This shaft carries the rotor, brake hub and encoder of a servo motor and is also its output. Stations are in mm behind the flange face.
- Output end: 14 k6, plain, −30 to 0, with an M5 centre thread.
- Ball bearings: 20 mm bore at 3.5 to 15.5, held both ways; 15 mm bore at 91.5 to 102.5.
- Rotor core with a balance ring at each end: 22 mm bore, 23 to 89, fitted hot from the rear.
- Brake hub: 12 mm bore, 130 to 141, with a 4 × 4 × 10 key.
- Encoder stub: 8 mm at station 156, taper 1:10, 10 mm long, drawn in by an M4 screw that reaches station 135.
- Passages: 30 mm at the front, 17 mm at 105 to 108, 22 mm up to 129, 13.5 mm at 143.5 to 148.
- Loads: 400 N across at −15, 100 N rearward, 8 N m of motor torque, 8.7 N m at the brake hub.
- 6,000 rpm; 5,000 a year.

Diameters fall toward the rear from a 25 mm collar, so core, rear bearing and hub all slide on from that side. The collar stops the front bearing on one face and the front balance ring on the other.

I turn the shaft from C45 bar, mill the keyway, and grind the journals and output end between centres. Bearing journals are 0.01 mm over size. The core seat is 22.04 mm, which grips without a key once the core cools.

The bending stress is highest at the 14 mm shoulder: 400 N × 15 mm / 269 mm³ = 22 MPa, which C45 carries easily. A 0.8 mm fillet eases the step.

Grooves at 2.2, 102.5 and 141 mm take retaining rings for both bearings and the hub. A 14.6 mm neck passes the 17 mm opening.

The rear end holds the taper socket and an M4 thread down to station 133.5. The thread runs under the keyway, where 1.5 mm of steel remains.

CAD program (FreeCAD, mm):

```python
"""Shaft."""

import FreeCAD as App
import Part
from FreeCAD import Vector
from math import radians, tan

STACK_AT = 24
TAP_DRILL = {2.5: 2.05, 3: 2.5, 4: 3.3, 5: 4.2}
FRONT_BEARING, FRONT_BEARING_AT = (20, 42, 12), 3.5
REAR_BEARING, REAR_BEARING_AT = (15, 35, 11), 91.5
FRONT_BEARING_END = FRONT_BEARING_AT + FRONT_BEARING[2]
REAR_BEARING_END = REAR_BEARING_AT + REAR_BEARING[2]
SHEET, RING_SHEETS, ACTIVE_SHEETS = 0.5, 7, 114
ACTIVE_L = ACTIVE_SHEETS * SHEET
ACTIVE_AT = STACK_AT + RING_SHEETS * SHEET
END_D, END_L = 14, 30
CENTRE_THREAD, CENTRE_THREAD_L, CENTRE_MOUTH = 5, 12.5, 7.2
BEARING_GRIP, CORE_GRIP = 0.01, 0.04  # core and balance rings are reamed, and go on hot
COLLAR_D, CORE_SEAT_D, REAR_COLLAR_D, NECK_D, HUB_SEAT_D = 25, 22, 19, 14.6, 12
SNAP_GROOVE_D, SNAP_T = 19.2, 1.2
BEARING_CLIP_GROOVE_D, HUB_CLIP_GROOVE_D, CLIP_T, GROOVE_PLAY = 14.3, 11.5, 1, 0.1  # DIN 471, 15 x 1 and 12 x 1
SHAFT_REAR = 156
TAPER_D = 8
TAPER = 1 / 10
TAPER_DEPTH, DRAW_THREAD_DEPTH = 11, 22.5
KEY_W, KEY_L, KEYWAY_DEPTH, KEY_AT = 4, 10, 2.5, 135.5  # DIN 6885 A
ROTOR_L = 60
BALANCE_T = 3
ROTOR_AT = ACTIVE_AT - (ROTOR_L - ACTIVE_L) / 2
ROTOR_END = ROTOR_AT + ROTOR_L
HUB_AT = 130
HUB_L = 11


def half_section(*points):
    """Half of a round piece's section, as (radius, z) corners."""
    corners = [Vector(r, 0, z) for r, z in points]
    return Part.Face(Part.makePolygon(corners + corners[:1]))


def turned(section):
    """The round piece that a half section makes about the z axis."""
    return section.revolve(Vector(0, 0, 0), Vector(0, 0, 1), 360)


def sleeve_section(bore, outside, z0, z1):
    """Half section of a ring."""
    a, b = bore / 2, outside / 2
    return half_section((a, z0), (b, z0), (b, z1), (a, z1))


def drilled(d, depth, opened):
    """A hole that goes down from z = 0 and ends in a 140 degree point; opened = (size, length) taps or reams it."""
    top, length = opened
    return turned(half_section((0, 0), (top / 2, 0), (top / 2, -length), (d / 2, -length),
                               (d / 2, -depth), (0, -depth - d / 2 * tan(radians(20)))))


CORE_SEAT_AT, CORE_SEAT_END = ROTOR_AT - BALANCE_T, ROTOR_END + BALANCE_T
HUB_END = HUB_AT + HUB_L
JOURNAL_END = REAR_BEARING_END + 3
SHAFT_GROOVES = [(SNAP_GROOVE_D, FRONT_BEARING_AT - SNAP_T - GROOVE_PLAY, FRONT_BEARING_AT),
                 (BEARING_CLIP_GROOVE_D, REAR_BEARING_END, REAR_BEARING_END + CLIP_T + GROOVE_PLAY),
                 (HUB_CLIP_GROOVE_D, HUB_END, HUB_END + CLIP_T + GROOVE_PLAY)]
FRONT_JOURNAL_D, REAR_JOURNAL_D = FRONT_BEARING[0] + BEARING_GRIP, REAR_BEARING[0] + BEARING_GRIP
CORE_JOURNAL_D, HUB_JOURNAL_D = CORE_SEAT_D + CORE_GRIP, HUB_SEAT_D - 0.02
END_FILLET, SHAFT_CHAMFER = 0.8, 0.5


def make_shaft():
    c = SHAFT_CHAMFER
    end, front, collar, core, stop, rear, neck, hub = (d / 2 for d in (END_D, FRONT_JOURNAL_D, COLLAR_D, CORE_JOURNAL_D, REAR_COLLAR_D, REAR_JOURNAL_D, NECK_D, HUB_JOURNAL_D))
    mouth = (CENTRE_MOUTH - CENTRE_THREAD) / 2
    shaft = turned(half_section((0, -END_L), (end - c, -END_L), (end, c - END_L), (end, 0), (front - c, 0), (front, c), (front, FRONT_BEARING_END),
                                (collar, FRONT_BEARING_END), (collar, CORE_SEAT_AT), (core, CORE_SEAT_AT), (core, CORE_SEAT_END), (core - c, CORE_SEAT_END + c),
                                (stop, CORE_SEAT_END + c), (stop, REAR_BEARING_AT), (rear, REAR_BEARING_AT), (rear, JOURNAL_END), (neck, JOURNAL_END + 1),
                                (neck, HUB_AT), (hub, HUB_AT), (hub, SHAFT_REAR - c), (hub - c, SHAFT_REAR), (0, SHAFT_REAR)))
    corner = [e for e in shaft.Edges if isinstance(e.Curve, Part.Circle)
              and abs(e.Curve.Radius - end) < 1e-4 and abs(e.Curve.Center.z) < 1e-4]
    shaft = shaft.makeFillet(END_FILLET, corner)
    for d, z0, z1 in SHAFT_GROOVES:
        shaft = shaft.cut(turned(sleeve_section(d, COLLAR_D, z0, z1)))

    # Centre hole
    hole = drilled(TAP_DRILL[5], CENTRE_THREAD_L + 3.5, (CENTRE_THREAD, CENTRE_THREAD_L))
    hole.Placement = App.Placement(Vector(0, 0, -END_L), App.Rotation(Vector(1, 0, 0), 180))
    shaft = shaft.cut(hole)
    shaft = shaft.cut(Part.makeCone(CENTRE_MOUTH / 2, CENTRE_THREAD / 2, mouth / tan(radians(30)), Vector(0, 0, -END_L)))

    # Taper socket and draw thread for the encoder
    floor = SHAFT_REAR - TAPER_DEPTH
    shaft = shaft.cut(Part.makeCone((TAPER_D - TAPER * TAPER_DEPTH) / 2, TAPER_D / 2, TAPER_DEPTH, Vector(0, 0, floor)))
    hole = drilled(TAP_DRILL[4], DRAW_THREAD_DEPTH + 2.5, (4, DRAW_THREAD_DEPTH))
    shaft = shaft.cut(hole.translated(Vector(0, 0, SHAFT_REAR)))

    # Keyway for the brake hub
    x, w = HUB_SEAT_D / 2 - KEYWAY_DEPTH, KEY_W / 2
    z0, z1 = KEY_AT - KEY_L / 2, KEY_AT + KEY_L / 2
    a, b = Vector(x, -w, z0 + w), Vector(x, w, z0 + w)
    d, e = Vector(x, w, z1 - w), Vector(x, -w, z1 - w)
    slot = Part.Wire([Part.Arc(a, Vector(x, 0, z0), b).toShape(),
                      Part.LineSegment(b, d).toShape(),
                      Part.Arc(d, Vector(x, 0, z1), e).toShape(),
                      Part.LineSegment(e, a).toShape()])
    return shaft.cut(Part.Face(slot).extrude(Vector(KEY_W, 0, 0)))


result = make_shaft()
Part.show(result)
```
